Inside a robot arm, two small servo motors each drive a timing belt, and each needs a mount that lets its axis shift at least 5 mm either way along the belt and then holds against 150 N of belt pull. The mount lies on a shelf with a 44 mm wide window for the pulley and has four M4 threads in that shelf at ±11 mm along the belt and ±30 mm across, measured from the motor's middle position. The motor has a 40 mm square flange, 6 mm thick, a 30 mm pilot 2.5 mm high, and two 4.5 mm holes at opposite corners on a 46 mm circle, with M4 x 10 screws coming from the motor's side; 24 mounts a year.

The motor screws reach only 4 mm past the flange, so the plate must hold an M4 thread in that depth. I make it 4 mm thick in 304, which gives almost six strong turns where aluminium would strip sooner. It is laser-cut, and the two threads are tapped.

The plate is 48 × 72 mm and rests on the shelf for 14 mm on each side of the window. A 30.2 mm hole centres the motor on its pilot.

Four slots, 16 mm long and 4.5 mm wide, let the plate move 6 mm either way on its M4 screws. That slackens the belt for fitting and then tensions it. The slots are 30 mm from the centre line, so the screw heads stay 6.5 mm clear of the motor and a key reaches them from above.

The part in OpenSCAD (millimetres):

```openscad
// Motor plate.

$fn = 96;

SERVO_3 = [40, 30, 46, 4, 8, 50];
MOTOR_PLATE = 4;
MOTOR_SLOTS = [for (sx = [-1, 1], sy = [-1, 1]) [sx * 11, sy * 30]];
MOTOR_SLOT = 16;
CLEAR_4 = 4.5;
PLATE = [48, 72];
CORNER = 4;
SERVO_HOLE = 4;

module rectangle_rounded(size, r) {
    offset(r) square([size[0] - 2 * r, size[1] - 2 * r], center = true);
}

module slot_overall(length, d) {
    hull()
        for (sx = [-1, 1])
            translate([sx * (length - d) / 2, 0]) circle(d = d);
}

module servo_holes(size) {
    for (angle = [-45, 135])
        rotate(angle) translate([size[2] / 2, 0]) circle(d = SERVO_HOLE);
}

module motor_plate() {
    linear_extrude(MOTOR_PLATE)
        difference() {
            rectangle_rounded(PLATE, CORNER);
            circle(SERVO_3[1] / 2 + 0.1);
            // the slots slacken the belt enough to pass the pulley's flange, and tension it
            for (p = MOTOR_SLOTS)
                translate(p) slot_overall(MOTOR_SLOT, CLEAR_4);
            servo_holes(SERVO_3);
        }
}

motor_plate();
```
